On each side of a ball-handling robot a flat arm plate lies 101 mm above the deck. It needs a support near its rear end. Datum: the deck's top, straight below the arm's rear shaft; x forward, y outboard.
- Deck: 3 mm thick, with 4.5 mm holes at x ±8, y 38, screwed from below.
- Arm plate: 4.5 mm holes at x 0, y 38 and 63, screwed from above.
- A belt round the rear shaft comes out to y = 22, and a servo bracket begins at y = 72.8.
- The arm carries a soft star wheel 160 mm ahead. A jammed ball pushes on it sideways or rearward with up to 13 N.
- The same part should serve left and right.
- Four a year, indoors.

Thirteen newtons at 101 mm height is 1.3 N m at the foot, so this is a light post whose footprint matters more than its strength. It measures 28 x 40.5 mm and stands between y = 30.5 and 71, clear of both belt and bracket.

A window through the middle leaves two legs of 7 x 28 mm. Bent fore and aft, they see 1,313 / (2 × 7 × 28² / 6) = 0.7 MPa. A sideways push at the star also twists the post with 13 × 160 = 2.1 N m, which bends the legs to about 2.5 MPa. Both are low even across printed layers. The window's top is a 45° gable, so the post prints upright in PETG without support. Solid ends, 14 mm below and at least 12 mm above, hold M4 inserts for the four screws.

It is symmetrical fore and aft, so turning it half round makes it fit the other side.

The part in build123d (millimetres):

```python
"""Arm stand. Carries an arm plate. It stands on z = 0, the deck's top; y counts from the robot's middle, so the arm's rear shaft is at x = 0, y = 73. DECK_Z and ARM_Z count from the floor."""

from math import asin, atan2, cos, degrees, hypot, pi, radians, sin
from build123d import *

UP = (0, 0, 1)
DOWN = (0, 0, -1)


def polar(centre, radius, angle):
    return centre[0] + radius * cos(radians(angle)), centre[1] + radius * sin(radians(angle))


def bearing_of(a, b):
    return degrees(atan2(b[1] - a[1], b[0] - a[0]))


INSERT_L = {3: 6, 4: 8}  # heat-set inserts, in holes of d + 1
DECK_Z = 110  # top of the deck
ARM_Z = 211
STAND_W, STAND_Y, STAND_TOP_SCREWS, STAND_SCREWS = 28, (103.5, 144), (111, 136), [(-8, 111), (8, 111)]
BASE = (Align.CENTER, Align.CENTER, Align.MIN)
CUT = Mode.SUBTRACT


def wrap(*circles):
    """The face inside a string laid anticlockwise round circles (x, y, r); it leaves those with r < 0 outside."""
    runs = []
    for (x0, y0, r0), (x1, y1, r1) in zip(circles, circles[1:] + circles[:1]):
        heading = atan2(y1 - y0, x1 - x0) + asin((r0 - r1) / hypot(x1 - x0, y1 - y0))
        runs.append((heading, (x0 + r0 * sin(heading), y0 - r0 * cos(heading)), (x1 + r1 * sin(heading), y1 - r1 * cos(heading))))
    edges = []
    for (x, y, r), (come, _, start), (go, end, far) in zip(circles, runs[-1:] + runs[:-1], runs):
        if r:
            middle = come + ((go - come) % (2 * pi) if r > 0 else -((come - go) % (2 * pi))) / 2
            edges.append(Edge.make_three_point_arc(start, (x + r * sin(middle), y - r * cos(middle)), end))
        edges.append(Edge.make_line(end, far))
    return Face(Wire(edges))


def rounded(*corners):
    """The face of an anticlockwise polygon of corners (x, y) or (x, y, radius)."""
    circles = []
    for before, (x, y, *radius), after in zip(corners[-1:] + corners[:-1], corners, corners[1:] + corners[:1]):
        come, go = bearing_of(before, (x, y)), bearing_of((x, y), after)
        turn = (go - come + 180) % 360 - 180
        r = sum(radius) * (1 if turn > 0 else -1)
        circles.append((*polar((x, y), r / cos(radians(turn / 2)), come + turn / 2 + 90), r))
    return wrap(*circles)


def gable(x, width, bottom, top):
    """A window whose roof prints without support."""
    eaves = top - width / 2
    return rounded((x - width / 2, bottom), (x + width / 2, bottom), (x + width / 2, eaves), (x, top), (x - width / 2, eaves))


def level(points, z):
    return [(x, y, z) for x, y in points]


def bosses(points, way, d, length, mode=Mode.ADD):
    with Locations(*[Plane(point, z_dir=way) for point in points]):
        Cylinder(d / 2, length, align=BASE, mode=mode)


def holes(points, way, d, depth):
    bosses(points, way, d, depth, CUT)


def insert_holes(points, way, size, depth=None):
    holes(points, way, size + 1, depth or INSERT_L[size] + 3)


height, (inner, outer) = ARM_Z - DECK_Z, STAND_Y
with BuildPart() as stand:
    with BuildSketch():
        with Locations((0, (inner + outer) / 2)):
            RectangleRounded(STAND_W, outer - inner, 1.5)
    extrude(amount=height)
    with BuildSketch(Plane.YZ):
        add(gable((inner + outer) / 2, outer - inner - 14, 14, height - 12))
    extrude(amount=STAND_W, both=True, mode=CUT)
    insert_holes(level(STAND_SCREWS, 0), UP, 4)
    insert_holes([(0, y, height) for y in STAND_TOP_SCREWS], DOWN, 4)

result = stand.part
```
